Design the moving half of a folding mast's hinge, which carries a 6 mm glass-fibre rod with a compass on top.
- Datum: the pivot axis, on an M4 screw.
- It turns in a fork with a slot 9.04 mm wide. The slot's floor is 7 mm below the pivot, and the fork's ears reach 7 mm above it.
- Upright, it must rest on that floor and go no further forward. Folded 90° toward the tail, it must rest there again.
- The fork squeezes it with 480 N, and friction holds it in between.
- The rod is 200 mm long, and its top is 209 mm above the pivot.
- A careless hand pushes there with 10 N from any side.
- 12 a year.

One block can do the stopping if its faces are placed well. I make it 14 mm wide, so its bottom and its tail side both lie 7 mm from the pivot and each lands flat on the fork's floor. The corner between them would jam on the way round, so it gets a 7 mm radius about the pivot. The opposite corner stays square and blocks any lean forward.

The thickness is 9 mm, which leaves 0.04 mm in the slot before the fork is squeezed. The rod's end is 9 mm above the pivot; a 6.1 mm socket, 18 mm deep, takes it with room for glue and leaves 7 mm of metal over the pivot hole.

The socket's thinnest wall is 1.45 mm. A sideways push of 10 N, 200 mm above the socket's floor, gives 2,000 N mm over 174 mm³, or 12 MPa, which 6061 aluminium takes easily. The piece is milled from a block.

CAD program (CadQuery, mm):

```python
"""Mast knuckle, drawn lying down: the pivot runs along z through the origin, the upright mast points to +y and the tail is +x."""

import cadquery as cq

MAST_D = 6
MAST_L = 200
MAST_TOP = 209
KNUCKLE_W, KNUCKLE_T, MAST_SOCKET = 14, 9, 18
KNUCKLE_TOP = MAST_TOP - MAST_L + MAST_SOCKET
PIVOT_BORE = 4.1

knuckle = (
    cq.Workplane("XY", origin=(0, -KNUCKLE_W / 2, 0))
    .box(KNUCKLE_W, KNUCKLE_TOP + KNUCKLE_W / 2, KNUCKLE_T, centered=(True, False, True))
    .edges("|Z and >X and <Y")
    .fillet(KNUCKLE_W / 2)
    .edges("|Z and >Y")
    .fillet(1.5)
    .faces(">Z")
    .workplane(origin=(0, 0, 0))
    .hole(PIVOT_BORE)
    .faces(">Y")
    .workplane(origin=(0, 0, 0))
    .hole(MAST_D + 2 * 0.05, MAST_SOCKET)
)

result = knuckle
```
